- Needed: 10,000 a year, two to a valve.
- It carries a 13.9 mm stainless stem in a stainless valve body. The two metals would gall if they touched.
- Datum: the pipe's axis, measured out along the stem.
- Housing: two body halves that close on the stem's axis. They form a 16 mm bore out to at least 48.5, crossed by a pocket 4 wide, from 32.5 to 36.5, which reaches 9.05 from the stem's axis into each half.
- The halves have nothing else to line them up.
- A rubber stem seal, 15.8 across, ends at 32 and must be backed.
- One stem keeps its full diameter only to 45.9.
- Load: 975 N sideways, lasting. Motion: quarter turns by hand.
- Runs dry, up to 130 °C.

The load lasts as long as the valve stays shut, so creep decides. PVDF stands the heat, runs dry on steel and bears about 10 MPa lastingly; its creep when hot is to be tested.

At 15 mm long, the bush holds the shorter stem over 13.3 mm: 975 / (13.9 x 13.3) = 5.3 MPa. Outside, the sleeve rests on about 10.8 mm of body bore at 5.7 MPa.

The bore is 14 mm and the outside 15.95, so the wall is just under 1 mm. A moulded sleeve would want draft, which spoils an even bearing; turning from rod gives parallel faces, bored and parted in one chucking.

An 18 mm flange, 3.8 mm thick, lies in the cross pocket. It stops the bush from sliding, backs the rubber and lines up the halves along the stem within 0.2 mm, while the sleeve lines them up crosswise. The halves close on the bush from the sides, so nothing is pushed in endwise: a 0.3 mm chamfer just breaks the edge of the sleeve's outer end, and the same on the flange eases it into the pocket.

CAD program (CadQuery, mm):

```python
"""Bush. The flange's face lies on z = 0."""

import cadquery as cq

STEM_D = 14
FIT = 0.05
BUSH_D, BUSH_L, BUSH_CHAMFER = 16, 15, 0.3
BUSH_FLANGE_D, BUSH_FLANGE_T, BUSH_FILLET = 18, 3.8, 0.2

bore, sleeve, flange = STEM_D / 2, (BUSH_D - FIT) / 2, BUSH_FLANGE_D / 2

result = (
    cq.Workplane("XZ")
    .moveTo(bore, 0)
    .lineTo(flange, 0)
    .lineTo(flange, BUSH_FLANGE_T - BUSH_CHAMFER)
    .lineTo(flange - BUSH_CHAMFER, BUSH_FLANGE_T)
    .lineTo(sleeve + BUSH_FILLET, BUSH_FLANGE_T)
    .radiusArc((sleeve, BUSH_FLANGE_T + BUSH_FILLET), BUSH_FILLET)
    .lineTo(sleeve, BUSH_L - BUSH_CHAMFER)
    .lineTo(sleeve - BUSH_CHAMFER, BUSH_L)
    .lineTo(bore, BUSH_L)
    .close()
    .revolve(360, (0, 0, 0), (0, 1, 0))
)
```
